When a pilot lands tail first, something softer than the frame should touch the ground. This part protects the rear underside of a quadcopter.

1. It fits under a flat plate, 2.5 mm thick. The plate's rear edge is the datum, and its sides run parallel, 33 mm apart, from 10 mm ahead of the datum.
2. Two M3 screws go up through it, 5.3 mm ahead of the datum and 9.7 to each side. They also hold posts, so they must stay tight. Their heads are 5.7 mm wide and 1.65 high.
3. Two M2 screw heads, 3.8 wide and 2 high, hang from the plate 15.75 ahead and 12.75 to each side. They must stay reachable.
4. The ground is 6 mm below the plate. The craft rests on other feet, so this part must not touch when it stands level.
5. Worst landing: 70 N. Grass, grit and sun.
6. 2,000 a year.

A part that is hit and scraped should yield and recover, so this one is injection moulded in TPU. It is 4.3 mm deep, which leaves 1.7 mm of air when the craft stands level.

In plan it is a U, open to the front, 22 mm long and 36.6 wide. With its holes taken off, about 400 mm² can meet the ground: 70 N makes some 0.2 MPa if it lands flat. Tail first, the rear edge lands first. If only the walls behind the two screw heads bear, 13 mm long in all and 1.6 thick, that is about 20 mm² and 3.5 MPa, still far below the 30 MPa or so at which TPU tears.

TPU creeps, and a screw that clamps it directly would work loose. The two M3 holes are therefore 4.5 mm wide for metal spacers 2 mm long. The seat is 2.2 mm thick, so it is squeezed by 0.2 and no more. Below it, 6 mm pockets hide the heads by 0.65 mm: spacer and head take 3.65 of the 4.3. A part 3.8 mm deep would hide them by only 0.15. Moulding tolerance or a little scraping would use that up, and then the screws would meet the ground. Two further holes, about 4.5 mm wide, leave the M2 screws within reach of a key.

A lip 6 mm high on each side stands 0.1 mm outside the plate's edge and stops the U's legs from being knocked inward. The outer walls, the lips and the M2 holes have draft for the mould. The spacer holes and pockets are straight, but they are only about 2 mm deep, and soft TPU slips off their pins.

The model, in CadQuery:

```python
"""Tail bumper. x runs forward, y to the left and z up from the ground. The datum, the plate's rear edge, lies at x = -66, and the plate's underside at z = 6."""

import math

import cadquery as cq

BOTTOM_Z = 6
TAIL_POST = (-60.7, 9.7)
VTX_X = -37.5
VTX_PITCH = 25.5


def pairs(points):
    """Each point, and its twin on the right side."""
    return [(x, side * y) for x, y in points for side in (1, -1)]


def square(x, pitch):
    return pairs([(x + pitch / 2, pitch / 2), (x - pitch / 2, pitch / 2)])


VTX_SCREWS = square(VTX_X, VTX_PITCH)
TAIL_POSTS = pairs([TAIL_POST])
DRAFT = 1
SEAT_T = 2
SPACER_D = 4.5
SEAT_SQUEEZE = 0.2
BUMPER_Z = 1.7  # deep enough to hide the M3 heads by 0.65
TAIL_BUMPER_HALF = [(-56, 5), (-52, 8), (-45, 9), (-43.5, 12), (-43.5, 18.3), (-55, 18.3), (-62, 14.6), (-65.5, 12.5), (-65.5, 5), (-62, 2.5)]
TAIL_CHEEK = [(-44.6, 16.6), (-44.6, 18.2), (-54.5, 18.2), (-54.5, 16.6)]


def whole(half):
    """A symmetric outline from its left half."""
    return half + [(x, -y) for x, y in reversed(half) if y]


def level(z):
    """A workplane at the height z."""
    return cq.Workplane("XY", origin=(0, 0, z))


half = TAIL_BUMPER_HALF
screws = TAIL_POSTS
cheeks = [TAIL_CHEEK, [(x, -y) for x, y in reversed(TAIL_CHEEK)]]
height = BOTTOM_Z - BUMPER_Z

# The bumper narrows downwards by 3 degrees
outline = cq.Wire.makePolygon([cq.Vector(x, y, BOTTOM_Z) for x, y in whole(half)], close=True)
outline = outline.fillet2D(1, outline.Vertices())
foot = outline.offset2D(-height * math.tan(math.radians(3)), "intersection")[0]
foot = foot.translate(cq.Vector(0, 0, -height))
part = cq.Workplane(obj=cq.Solid.makeLoft([outline, foot]))

for cheek in cheeks:
    part = part.union(level(BOTTOM_Z).polyline(cheek).close().extrude(6, taper=DRAFT))

part = (
    part
    .copyWorkplane(level(BOTTOM_Z))
    .pushPoints(screws)
    .hole(SPACER_D)
    .copyWorkplane(level(BOTTOM_Z - SEAT_T - SEAT_SQUEEZE))
    .pushPoints(screws)
    .hole(6)
)

cone = cq.Solid.makeCone(2.3, 2.2, height)
part = part.cut(level(BUMPER_Z).pushPoints(VTX_SCREWS).eachpoint(lambda loc: cone.moved(loc), True))

result = part
```
